We're making 100,000 clip-on water tanks a year for a mopping robot, and this is the upper shell. Origin: the robot's centre on the floor, x forward.

It joins a flat base permanently at z 5.4. The base's outline lies between radii 184 and 151.4 and is 197 wide. Inside the wall line, 1.4 in from the edge, the base has a locating lip 1.5 high, and on the seam outside it an energy director 0.7 wide and 0.4 high, which the weld melts flat. It also has dowels 1.6 across and 2.5 high at x -132, y ±95.6, and an air hole at x -157, y 50.9.

A soft plug closes the filler at x -165.5, y -35.4. Its stopper is 14.9 across when free, and its head 22.8. A strap 10 wide leads to an anchor bar, 4.5 x 14 and 2.4 deep, which starts 29 from the filler's axis, 72° to the right of forward.

The tank holds at least 60 ml and shows its level. The shell stays below z 22.

The owner must see the water, so the shell is clear ABS, tinted blue. It can be welded ultrasonically to a base of the same material.

With 1.4 walls, the inside covers about 6,170 mm². A roof at z 19 gives 12.2 of inner height, or 75 ml. The lip, baffle and plug's seat leave about 70.

The filler is a plain 14 mm hole, which squeezes the stopper by 0.9. It has no neck below its seat, so nearly all the air escapes as the tank fills. The plug lies in a recess 0.8 deep, ribbed underneath, with a dish for a fingertip. A pocket 0.3 smaller than the anchor bar grips it, so the plug stays on the tank while the filler is open. Only friction holds the bar, so a hard tug can still pull it out.

A ring wall hangs round the air hole and stops 0.6 above the base, so sloshing water reaches the hole only through that gap. Two bosses take the dowels.

The outer walls lean in by 1°, so the injection-moulded shell leaves its tool without scuffing the clear faces.

The model, in CadQuery:

```python
"""Tank top."""

import math
import cadquery as cq

DRAFT, LEAST_DRAFT = 1, 0.6
GAP = 0.3  # the pocket is this much smaller than the plug's anchor bar
LEAD = 0.3
RADIUS = 150
TANK_R, TANK_INNER_R, TANK_W, TANK_Z, TANK_TOP, TANK_WALL = 184, 151.4, 197, 4, 19, 1.4
TANK_SEAM = TANK_Z + TANK_WALL
PLUG, PLUG_HEADING, PLUG_R, PLUG_T, STRAP_W, STRAP_L, BAR_W, BAR_L = (-165.5, -35.4), -72, 11.4, 2.2, 10, 29, 14, 4.5
SEAT_RIBS, SCOOP_X, SCOOP_R, SCOOP_DEPTH = (12.5, 16, 19.5, 23), -15, 13, 2.2
PLUG_SEAT = TANK_TOP - 0.8
FILLER_D = 14
VENT, VENT_SIZE, DOWEL, RING_MARK = (-157, 48.5), (16, 11), (-132, 95.6), (-148, -88)


def both(*spots):
    """Each spot and its mirror image across the centre line."""
    return [(x, side * y) for x, y in spots for side in (1, -1)]


def polar(r, angle):
    return r * math.cos(math.radians(angle)), r * math.sin(math.radians(angle))


def drafted(sketch, origin, to, angle=LEAST_DRAFT):
    """Extrudes a sketch up or down to a level. Its walls lean in by the draft on the way."""
    return cq.Workplane("XY", origin=origin).placeSketch(sketch).extrude(to - origin[2], taper=angle)


def turned(spots, *outline):
    """Solids of revolution about z at the spots, from their (radius, height) corners."""
    solid = cq.Workplane("XZ").polyline(outline).close().revolve(360, (0, 0), (0, 1))
    solids = cq.Workplane("XY")
    for x, y in spots:
        solids = solids.add(solid.translate((x, y, 0)))
    return solids.combine()


def posts(spots, d, root, tip):
    """Round posts with draft, d across at their root."""
    lean = abs(tip - root) * math.tan(math.radians(LEAST_DRAFT))
    return turned(spots, (0, root), (d / 2, root), (d / 2 - lean, tip), (0, tip))


def bores(spots, d, mouth, end, lead=LEAD, draft=0):
    """Holes with a lead-in at their mouth, where they are d across."""
    lean = abs(end - mouth) * math.tan(math.radians(draft))
    return turned(
        spots,
        (0, mouth),
        (d / 2 + lead, mouth),
        (d / 2, mouth + math.copysign(lead, end - mouth)),
        (d / 2 - lean, end),
        (0, end),
    )


def rounded(length, width, r):
    return cq.Sketch().rect(length, width).vertices().fillet(r)


def tank_outline(grow=0):
    return (
        cq.Sketch()
        .circle(TANK_R + grow)
        .circle(TANK_INNER_R - grow, mode="s")
        .push([(-RADIUS, 0)])
        .rect(2 * RADIUS, TANK_W + 2 * grow, mode="i")
        .reset()
        .vertices()
        .fillet(0.8)
    )


def plug_plane(z):
    return cq.Plane(origin=(*PLUG, z), xDir=(*polar(1, PLUG_HEADING), 0), normal=(0, 0, 1))


def keyhole(z, height, grow):
    """The recess that the plug lies in, with a scoop for a finger."""
    bar_end = (
        cq.Workplane(plug_plane(z))
        .moveTo(STRAP_L + BAR_L / 2, 0)
        .rect(BAR_L + 5 + 2 * grow, BAR_W + 6 + 2 * grow)
        .extrude(height)
        .edges("|Z")
        .fillet(1 + grow)
    )
    return (
        cq.Workplane(plug_plane(z))
        .circle(PLUG_R + 1 + grow)
        .extrude(height)
        .moveTo(-12, 0)
        .slot2D(6 + 15 + 2 * grow, 15 + 2 * grow)
        .extrude(height)
        .moveTo((STRAP_L + 1) / 2, 0)
        .rect(STRAP_L + 1, STRAP_W + 4 + 2 * grow)
        .extrude(height)
        .union(bar_end)
    )


def scoop(r):
    return cq.Workplane(plug_plane(TANK_TOP - SCOOP_DEPTH + SCOOP_R)).center(SCOOP_X, 0).sphere(r)


roof = TANK_TOP - TANK_WALL
top = drafted(tank_outline(), (0, 0, TANK_SEAM), TANK_TOP, DRAFT)
top = top.cut(drafted(tank_outline(-TANK_WALL), (0, 0, TANK_SEAM), roof, DRAFT))

# sunk and ribbed seat for the plug, with a dish for a finger and the pocket that anchors its strap
ribs = (
    cq.Workplane(plug_plane(roof))
    .pushPoints([(x, 7.5) for x in SEAT_RIBS])
    .rect(1, 15)
    .extrude(-PLUG_T)
)
short_ribs = (
    cq.Workplane(plug_plane(roof))
    .pushPoints([(x, -7.2) for x in SEAT_RIBS[1::2]])
    .rect(1, 14.4)
    .extrude(-PLUG_T)
)
below_roof = cq.Workplane("XY").box(2 * TANK_R, 2 * TANK_W, roof, centered=(True, True, False))
anchor = (
    cq.Workplane(plug_plane(PLUG_SEAT))
    .moveTo(STRAP_L + BAR_L / 2, 0)
    .rect(BAR_L + 2.4, BAR_W + 2.4)
    .extrude(-3.8)
)
pocket = (
    cq.Workplane(plug_plane(PLUG_SEAT))
    .moveTo(STRAP_L + BAR_L / 2, 0)
    .rect(BAR_L - GAP, BAR_W - GAP)
    .extrude(-2.6)
)
top = (
    top.union(keyhole(roof, PLUG_SEAT - TANK_TOP, TANK_WALL))
    .union(ribs)
    .union(short_ribs)
    .union(scoop(SCOOP_R + TANK_WALL).intersect(below_roof))
    .union(anchor)
    .cut(keyhole(TANK_TOP, PLUG_SEAT - TANK_TOP, 0))
    .cut(scoop(SCOOP_R))
    .cut(pocket)
)

# the filler has no neck below the seat, so that the air gets out until the tank is full
top = top.cut(bores([PLUG], FILLER_D, PLUG_SEAT, PLUG_SEAT - TANK_WALL))

# ring mark at the right end
top = top.cut(cq.Workplane("XY", origin=(*RING_MARK, TANK_TOP)).circle(4.4).circle(3.6).extrude(-0.2))

# baffle over the air inlet, and sockets for the base's dowels
baffle_end = TANK_SEAM + 0.6
bar_l = VENT_SIZE[0] / 2 - 0.5 + 4
baffle = (
    drafted(rounded(*VENT_SIZE, 4), (*VENT, roof), baffle_end)
    .cut(drafted(rounded(VENT_SIZE[0] - 2.6, VENT_SIZE[1] - 2.6, 2.7), (*VENT, roof), baffle_end, -LEAST_DRAFT))
    .union(drafted(cq.Sketch().rect(bar_l, 1.3), (VENT[0] - 4 + bar_l / 2, VENT[1], roof), baffle_end))
)
top = (
    top.union(baffle)
    .union(posts(both(DOWEL), 4.4, roof, TANK_SEAM))
    .cut(bores(both(DOWEL), 1.9, TANK_SEAM, roof - 0.5, draft=LEAST_DRAFT))
)

result = top
```
